- Closes a cold-water tank and carries all that enters from above.
- Tank wall: 170 mm outside, 1 mm thick, stainless; this part lies on its rim and seals it.
- Positions in mm from the tank's axis:
  - filler neck, tube 38 outside and 35 inside, at (0, 0), standing on top;
  - hose nipples with 10 mm spigots at (45, 25) and (−45, −25);
  - cooling coil's 8 mm copper pipes at (25, −21) and (−43, 64), sealed where they pass;
  - two sensors with M8 × 1 threads at (5, 46) and (−45, 20), screwed into DIN 929 weld nuts on top, which have a 10.5 mm centring collar underneath.
- The coil hangs from here alone and weighs 11 N.
- Damp, 0 to 40 °C. 120 a year.

Seven openings and a hanging coil call for a plain, stiff disc. It is laser-cut from 3 mm stainless 304, 169 mm across. On the 170 mm rim it leaves a 0.5 mm ledge all round for the weld.

The thickness gives each coil pipe a brazed joint 3 mm long. With 8 × π × 3 = 75 mm² of joint a pipe, the coil's 11 N is nothing. The pipe holes are 8.2 mm, a narrow gap that braze metal fills.

The filler hole is 35 mm, flush with the neck's bore, so nothing catches while pouring. Nipple spigots get 10.3 mm. Sensor holes are 10.6 mm: the weld nuts' 10.5 mm collars sink into them, and the nuts lie flat on the lid. Holes of 9 mm would pass the thread, which the nuts hold, but are 1.5 mm too small for the collars; the nuts would stand on these, clear of the lid.

The tightest place is the outer coil pipe, where 3.3 mm of metal remains to the rim. Welds are passivated.

CAD program (CadQuery, mm):

```python
"""Tank lid."""

import cadquery as cq

PLATE = 1.5
TANK_D = 170
TANK_LID_T = 3
FILLER_D = 38
NIPPLE_SPIGOT = 10
LEVEL_TAP = (-45, -25)
RETURN_TAP = (45, 25)
SENSOR_TAPS = ((5, 46), (-45, 20))
NUT_COLLAR = 10.5  # centres a sensor's weld nut, DIN 929 M8
EVAP_R = 64
EVAP_D = 8
EVAP_BEND = 25
EVAP_RUN = 60
EVAP_GRIP = 18
EVAP_IN, EVAP_OUT = (EVAP_BEND, EVAP_R - EVAP_BEND - EVAP_RUN), (-EVAP_GRIP - EVAP_BEND, EVAP_R)

lid = (
    cq.Workplane("XY")
    .circle((TANK_D - 1) / 2)
    .extrude(-TANK_LID_T)
    .pushPoints([(0, 0)])
    .hole(FILLER_D - 2 * PLATE)
    .pushPoints([LEVEL_TAP, RETURN_TAP])
    .hole(NIPPLE_SPIGOT + 0.3)
    .pushPoints([EVAP_IN, EVAP_OUT])
    .hole(EVAP_D + 0.2)
    .pushPoints(SENSOR_TAPS)
    .hole(NUT_COLLAR + 0.1)
)

result = lid
```
